One plate joins the robot's turning neck to its frame. Datum: the pan axis, y rearward.

- Below: four 20 mm square tubes with M6 threads at (±140, ±70).
- Neck bearing housing, on top: spigot 49.8 across, flange 80, four M4 threads on a 66 mm circle at 45°.
- Pan motor, on top at (0, 65): 42 mm square, pilot 22, four M3 on a 31 mm square. It must slide 2 mm each way along y to tension its belt.
- Underneath: a stop post with an M6 screw at (−46, 0), and a sensor bracket with 2.9 mm screws at (64, ±8).

Neck and head weigh 2.5 kg, centred 165 mm above the plate. Allow three times gravity in any direction, about 12 N m. It sits high in the robot, so weight counts. Dry, inside the covers. 100 a year.

Everything bolts on from above or below, so a flat plate will do, laser cut from 5052-H32. It measures 304 × 174 mm. I shift it 5 mm to the rear, which leaves 6 mm of plate behind the motor and 12 from the centres of the tubes' screws to the nearest edge.

Two windows, 44 × 96 mm, take out about 90 g. They also make the weakest section. A sideways 12 N m puts 43 N on the tubes, which is 2.7 N m at the window's inner edge, 76 mm out. Strips of 34 and 44 mm remain there, and at 4 mm thick they see 13 MPa. Fore and aft is worse: the tubes are only 140 mm apart that way, so each one takes 43 N, and the 34 mm strip carries 2.7 N m alone. That is 30 MPa, still far below the 160 MPa at which 5052-H32 may yield.

A 50 mm bore centres the housing's spigot. The motor's pilot and screws get slots with 4 mm between centres, so it slides the 2 mm each way. The other holes are plain clearance holes.

The part in CadQuery (millimetres):

```python
"""Neck deck."""

import cadquery as cq

POST_X = 140
POST_PITCH = 140
NECK_T = 4
HOUSING_SCREW_R = 33
BELT_CENTRES = 65
PAN_STOP_X, BRACKET_SCREWS = -46, [(64, -8), (64, 8)]

deck = (
    cq.Workplane("XY", origin=(0, 5, 0))
    .rect(2 * POST_X + 24, POST_PITCH + 34)
    .extrude(NECK_T)
    .edges("|Z")
    .fillet(10)
)
windows = (
    cq.Workplane("XY")
    .pushPoints([(-98, 0), (108, 0)])
    .rect(44, 96)
    .extrude(NECK_T)
    .edges("|Z")
    .fillet(10)
)
deck = deck.cut(windows)

# NEMA 17, slotted to tension the belt
deck = (
    deck.faces(">Z")
    .workplane(origin=(0, BELT_CENTRES, 0))
    .slot2D(4 + 22.5, 22.5, 90)
    .cutThruAll()
    .rarray(31, 31, 2, 2)
    .slot2D(4 + 3.4, 3.4, 90)
    .cutThruAll()
)

result = (
    deck.faces(">Z")
    .workplane(origin=(0, 0, 0))
    .hole(50)
    .polarArray(HOUSING_SCREW_R, 45, 360, 4)
    .hole(4.5)
    .rarray(2 * POST_X, POST_PITCH, 2, 2)
    .hole(6.6)
    .pushPoints([(PAN_STOP_X, 0)])
    .hole(6.6)
    .pushPoints(BRACKET_SCREWS)
    .hole(3.4)
)
```
